We need the printed front film of a heater's control panel, with six keys that a finger can find.

It is bonded into a recess 0.3 mm deep and 116.8 x 67.3 mm, with a slightly bowed lower edge (radius 1,200 mm) and rounded corners. Measured from the film's centreline and top edge, 3.5 mm switch stems stand 0.3 mm above the recess floor at -44, -29, -7.5, 7.5 and 22.5 mm, all 35.3 down, and at 42.5 mm, 36.5 down. The last one starts and stops the heater. Each switch clicks within 0.25 mm at 1.6 N. Under the row the panel is hollowed, 102 x 16 mm and 0.5 mm deep.

Displays need a clear view over 102 x 15.5 mm, centred 13.5 down; a dark red pane of 106 x 24 mm, centred 15.5 down, goes behind. Two lamps shine through at -10.5 and 7 mm, 24.3 down. The film is wiped with ethanol. 3,000 a year.

Polyester film stands ethanol and repeated flexing. I use 0.254 mm, the thinnest that our forming can handle, since a thicker film would make the keys stiffer. It also lies just below the recess's edge, where a cloth can't lift it.

The keys are formed warm and rise 0.35 mm. Their undersides then sit 0.05 mm clear of the stems, so no switch is held down, and little travel is lost before the click. Five keys are 11 mm across; the start key is 16 mm, so it can be told by touch. The hollow below lets the film flex as a key goes down.

The display window is cut right through, and the dark red pane bonded behind closes it. Two 2.5 mm holes let the lamps through.

Window, holes and outline are routed after forming, so they are cut true to the finished keys. The outline is 116 x 66.5 mm, with 0.4 mm of play all round, and its corners are rounded to 4 mm so that they don't peel.

The model, in OpenSCAD:

```openscad
// Overlay. The origin lies on the centreline, 8 mm above the film's top edge; y points up the panel, and z = 0 is the film's underside.

$fn = 96;

OVERLAY = [116, 66.5];
OVERLAY_V = -41.25;
OVERLAY_R = 4;
OVERLAY_BOW = 1200;
FILM = 0.254;
KEY_RISE = 0.35;
WINDOW = [102, 15.5];  // cut through the film and backed by a filter
WINDOW_V = -21.5;
WINDOW_R = 1;
LAMP_D = 2.5;
MODE_LAMPS = [[-10.5, -32.3], [7, -32.3]];
KEY_V = -43.3;
KEY_D = 11;
KEYS = [
    [-44, KEY_V, KEY_D],   // cooler
    [-29, KEY_V, KEY_D],   // warmer
    [-7.5, KEY_V, KEY_D],  // mode
    [7.5, KEY_V, KEY_D],   // shorter
    [22.5, KEY_V, KEY_D],  // longer
    [42.5, -44.5, 16]      // start
];
eps = 0.01;

module overlay_outline() {
    offset(r = OVERLAY_R) offset(delta = -OVERLAY_R)
        intersection() {
            translate([-OVERLAY[0] / 2, OVERLAY_V - 1.5 * OVERLAY[1]])
                square([OVERLAY[0], 2 * OVERLAY[1]]);
            translate([0, OVERLAY_V - OVERLAY[1] / 2 + OVERLAY_BOW])
                circle(r = OVERLAY_BOW, $fn = 3000);
        }
}

module film() {
    linear_extrude(FILM)
        difference() {
            overlay_outline();
            translate([0, WINDOW_V])
                offset(r = WINDOW_R)
                    square([WINDOW[0] - 2 * WINDOW_R, WINDOW[1] - 2 * WINDOW_R], center = true);
            for (p = MODE_LAMPS)
                translate(p) circle(d = LAMP_D);
        }
}

// 45 degree cones, carried on below z by eps
module key_cones(z) {
    for (k = KEYS)
        translate([k[0], k[1], z - eps])
            cylinder(h = KEY_RISE + eps, r1 = k[2] / 2 + eps, r2 = k[2] / 2 - KEY_RISE);
}

difference() {
    union() {
        film();
        // Embossed keys
        key_cones(FILM);
    }
    key_cones(0);
}
```
